Lift for a four-rotor toy comes from small propellers pushed straight onto motor shafts. This one turns anticlockwise seen from above. Datum: the motor's top face, on its axis; millimetres.

- Shaft 0.8 in diameter, ending 4.5 up. A bearing nose 2.2 across stands 0.5 high round it.
- The surrounding guard narrows to radius 16.8; a fixed cage starts 10.4 up over the hub and 6.7 up at radius 16.
- Thrust 13 g at 37,500 rpm, for no more than 0.54 mN m. The motor reaches 59,000 rpm unloaded.
- Must hold on the shaft by itself, yet pull off for replacement.
- Hits on curtains and fingers must not shatter it.
- 400,000 a year.

Three blades fill the guard to a diameter of 31 mm, leaving at least 1.3 mm to its narrowest point. They twist from 43° at the root to 18° at the tip, because the tip moves faster through the same air. The widest chord is about 8 mm. Thrust and torque are estimates to be tested.

Injection moulded PA6 gives tough blades, 0.7 mm thick at mid-chord. At 37,500 rpm a blade of about 0.055 g, centred near radius 8.5 mm, pulls with 5.5e-5 × 3,927² × 0.0085 = 7 N. Over a root of about 4 mm² that is 2 MPa; the thin hub wall also bends, and is to be tested.

The hub is 5.7 mm across, cored out to a 0.7 mm wall round a 2.2 mm boss, which avoids a thick lump that would sink. Three flats, 0.72 mm across their inscribed circle, grip the 0.8 mm shaft; a round bore would need a closer tolerance. The boss starts 0.4 mm above the hub's rim, to stay off the motor's nose. A shallow dish in the top surrounds the gate.

The model, in build123d:

```python
"""Propeller A. Here z = 0 is the hub's underside, which sits 0.6 above the motor's top face."""

import functools
from math import cos, radians, tan
from build123d import *

DRAFT = 1
MOTOR_TOP = 21.7
SHAFT_D, SHAFT_OUT = 0.8, 4.5
PROP_Z, HUB_D, HUB_H, HUB_WALL, HUB_BOSS = 22.3, 5.7, 6.3, 0.7, 2.2
PROP_BORE, PROP_FLATS = SHAFT_D + 0.06, SHAFT_D - 0.08  # three flats in the bore grip the shaft
BOSS_LIFT = 0.4  # keeps the boss off the motor's nose
BLADES, BLADE_EDGE, BLADE_T, BLADE_CAMBER = 3, 0.5, 0.7, 0.05
BLADE_ROWS = [(1.6, 0, 3.2, 4, 43), (4, 0, 2.9, 6.2, 34), (7, -0.1, 2.5, 7, 27), (10.5, -0.5, 2, 5.8, 23), (13.2, -0.9, 1.7, 4.4, 20), (14.6, -1.1, 1.55, 3.4, 19), (15.3, -1.2, 1.5, 2.2, 18)]
ABOVE = (Align.CENTER, Align.CENTER, Align.MIN)


def slope(angle):
    return tan(radians(angle))


def turned(points, angle=360):
    """A solid of revolution about z from (r, z) points."""
    with BuildPart() as solid:
        with BuildSketch(Plane.XZ):
            with BuildLine():
                Polyline(*points, close=True)
            make_face()
        revolve(axis=Axis.Z, revolution_arc=angle)
    return solid.part


def blade_line(row, lift=0, camber=0, more=0):
    """Trailing edge, middle and leading edge of a blade's section, as (y, z)."""
    _, sweep, height, width, pitch = row
    half = width / 2 + more
    return [(sweep - half, height + lift - half * slope(pitch)), (sweep, height + lift + camber + BLADE_CAMBER * width), (sweep + half, height + lift + half * slope(pitch))]


def blade_section(row):
    crown = (BLADE_T / cos(radians(row[4])) - BLADE_EDGE) / 2
    back, face = blade_line(row, BLADE_EDGE / 2, crown), blade_line(row, -BLADE_EDGE / 2, -crown)
    with BuildSketch(Plane.YZ.offset(row[0])) as sketch:
        with BuildLine():
            Spline(*back)
            Line(back[2], face[2])
            Spline(*reversed(face))
            Line(face[0], back[0])
        make_face()
    return sketch.sketch


def hub_hollow():
    """The ring that cores the hub out, and the three-sided bore that grips the 0.8 mm shaft."""
    depth = HUB_H - 1.1
    lean = depth * slope(DRAFT)
    with BuildPart() as hollow:
        with BuildSketch():
            Circle(PROP_BORE / 2)
            RegularPolygon(PROP_FLATS / 2, 3, major_radius=False, mode=Mode.INTERSECT)
        extrude(amount=MOTOR_TOP + SHAFT_OUT - PROP_Z)
        add(turned([(0, 0), (HUB_D / 2 - HUB_WALL, 0), (HUB_D / 2 - HUB_WALL - lean, depth), (HUB_BOSS / 2, depth), (HUB_BOSS / 2 - lean, BOSS_LIFT), (PROP_BORE / 2 + 0.15, BOSS_LIFT), (0, BOSS_LIFT + 0.6)]))
    return hollow.part


@functools.cache
def make_propeller_a():
    """Turns anticlockwise, seen from above."""
    with BuildPart() as blade:
        loft([blade_section(row) for row in BLADE_ROWS])
    with BuildPart() as propeller:
        Cylinder(HUB_D / 2, HUB_H, align=ABOVE)
        fillet(propeller.edges().group_by(Axis.Z)[-1], 0.6)
        add(turned([(0.55, HUB_H), (0.8, HUB_H - 0.2), (1.6, HUB_H)]), mode=Mode.SUBTRACT)  # dish round the gate
        with PolarLocations(0, BLADES):
            add(blade.part)
        add(hub_hollow(), mode=Mode.SUBTRACT)
    return propeller.part


result = make_propeller_a()
```
